The carrier is the moving frame under a shaker's heated platform. It circles at 1.5 mm radius, up to 3,000 rpm, and each gram has to be balanced 2.5 times over, so keep it light.

Datum: crank pin axis, z 0 at the underside of its bearing. That bearing is 30 x 9, and springs push it down with 260 N. Three idler bearings, 22 x 7, z 1 to 8, at (±60,40) and (0,−51), carry the frame; each must float 0.2 in an O-ring of 21.5 x 1.5.

The platform stands on 7 mm steel spacers with feet at z 2, at (±57,±22), held by M4 screws reaching z −9. Its plastic posts, 10 across, end at z 10. A plug needs M4 at (±17,22), a cable clip M4 at (−38,9.5).

Everything moving weighs 1.29 kg and pulls 191 N, 37 above datum. Beneath, a counterweight reaches z −5.5 within 40 of the axis. 2,000 yearly.

Low mass with stiff bosses in exact places calls for a ribbed aluminium die casting; A380 flows into a 3 mm web. Arms join the bosses to the middle, and five ribs stiffen them from below. The rear platform posts merge with the idlers' bosses and need no ribs of their own.

The load decides which way each seat opens. The springs push the middle bearing down, so its seat opens upwards and has a 25 mm shoulder beneath. The frame rests on the idlers' bearings, so those seats open downwards with the shoulder on top. They are bored 22.4 mm for the float, with a 24.4 mm groove for the O-ring.

The spacers stand in 7.5 mm pockets, metal on metal, over 9 mm of M4 thread. These four bosses reach z −7, which is possible because they stand 61 mm out, past the counterweight. Near the middle nothing goes below z −3, which leaves 2.5 mm.

The model, in build123d:

```python
"""Carrier. Heights here count from the bench: the brief's z 0 lies at 103."""

import math
from build123d import *

def four(x, y, about=(0, 0)):
    return [(about[0] + i * x, about[1] + j * y) for j in (-1, 1) for i in (-1, 1)]


IDLERS = [(-60, 40), (60, 40), (0, -51)]  # far enough apart that none lifts at top speed
BEARING, SPINDLE_BEARING, PIN_BEARING = (8, 22, 7), (15, 32, 9), (10, 30, 9)  # bore, outside and width of ball bearings 608, 6002 and 6200: shielded (2Z), with a light grease of 26 mm2/s
PRESS = (0.015, 0.02, 0.02)
LEAD_IN = 0.5
SEAT_D, SPINDLE_SEAT_D, PIN_SEAT_D = [b[1] - tight for b, tight in zip((BEARING, SPINDLE_BEARING, PIN_BEARING), PRESS)]
BEARING_W = BEARING[2]
SHOULDER_D = 19
PIN_SHOULDER_D = 25
IDLER_PIN_Z = 104
PIN_SEAT_Z = 103
FLOAT_D = 22.4
RING_GROOVE = (24.4, 2.2)
CARRIER_LOW, CARRIER_Z, CARRIER_WEB, POST_LOW = 100, 113, 3, 96
CLIPS = ((-38, 9.5), (-64, 60))
PLUG_Y = 22
PLUG_SCREWS = [(-17, PLUG_Y), (17, PLUG_Y)]
POSTS = four(57, 22)
SPACER = (4.3, 7, 25)
SPACER_ROOM = 7.5
PLATE_T = 4
PLATE_Z = 134
UNDER_Z = PLATE_Z - PLATE_T
SPACER_Z = UNDER_Z - SPACER[2]


def frustum(low, high):
    return Solid.make_loft([low.outer_wire(), high.outer_wire()], ruled=True)


def rounded(size, r, at):
    with BuildSketch() as plan:
        RectangleRounded(*size, r)
    return Pos(at) * plan.face()


def rod(d, at, start, end):
    return Solid.make_cylinder(d / 2, abs(end - start), Plane((*at, min(start, end))))


def peg(d, at, root, tip, draft=1):
    """An upright round boss, or a core pin, d across at its tip."""
    wide = d / 2 + abs(tip - root) * math.tan(math.radians(draft))
    return Solid.make_cone(wide, d / 2, abs(tip - root), Plane((*at, root), z_dir=(0, 0, tip - root)))


def rib(size, at, root, tip, draft=0.6, r=0.3):
    """An upright rib or pad with this size at its tip."""
    more = abs(tip - root) * math.tan(math.radians(draft))
    return frustum(rounded([s + 2 * more for s in size], r + more, (*at, root)), rounded(size, r, (*at, tip)))


def bearing_seat(d, floor, mouth):
    """A bore with its shoulder at floor and a lead-in at its mouth."""
    return [rod(d, (0, 0), floor, mouth), peg(d, (0, 0), mouth, mouth + math.copysign(LEAD_IN, floor - mouth), 45)]


SMALL_TAPS = [CLIPS[0], *PLUG_SCREWS]


def carrier_casting():
    web = CARRIER_Z - CARRIER_WEB
    with BuildPart() as casting:
        with BuildSketch(Plane.XY.offset(web)):
            Circle(PIN_BEARING[1] / 2 + 5)
            for end, width in [(p, 31) for p in IDLERS] + [(p, 14) for p in POSTS + SMALL_TAPS]:
                SlotCenterPoint([c / 2 for c in end], end, width)
        extrude(amount=CARRIER_WEB)
        add([peg(d, p, web + 1, CARRIER_LOW, 2) for d, places in ((PIN_BEARING[1] + 7, [(0, 0)]), (29, IDLERS), (9.5, SMALL_TAPS)) for p in places])
        add([peg(d, p, web + 1, z, 2) for p in POSTS for d, z in ((11.5, SPACER_Z - 1), (9, POST_LOW))])
        for x, y in IDLERS + POSTS[:2]:  # the rear posts stand on the idlers' bosses
            add(Rot(Z=math.degrees(math.atan2(y, x))) * rib((math.hypot(x, y) - 12, 2.5), (math.hypot(x, y) / 2 + 6, 0), web + 1, CARRIER_LOW + 1.5, 3))
    return casting.part


RING_Z = IDLER_PIN_Z + BEARING_W / 2

with BuildPart() as carrier:
    add(carrier_casting())
    add([*bearing_seat(PIN_SEAT_D, PIN_SEAT_Z, CARRIER_Z), rod(PIN_SHOULDER_D, (0, 0), CARRIER_LOW, CARRIER_Z)], mode=Mode.SUBTRACT)
    with Locations(*IDLERS):
        add([*bearing_seat(FLOAT_D, IDLER_PIN_Z + BEARING_W, CARRIER_LOW), rod(SHOULDER_D, (0, 0), CARRIER_LOW, CARRIER_Z),
             rod(RING_GROOVE[0], (0, 0), RING_Z - RING_GROOVE[1] / 2, RING_Z + RING_GROOVE[1] / 2)], mode=Mode.SUBTRACT)
    add([rod(SPACER_ROOM, p, SPACER_Z, CARRIER_Z) for p in POSTS], mode=Mode.SUBTRACT)
    add([rod(4, p, POST_LOW, CARRIER_Z) for p in POSTS + SMALL_TAPS], mode=Mode.SUBTRACT)  # M4

result = carrier.part
```
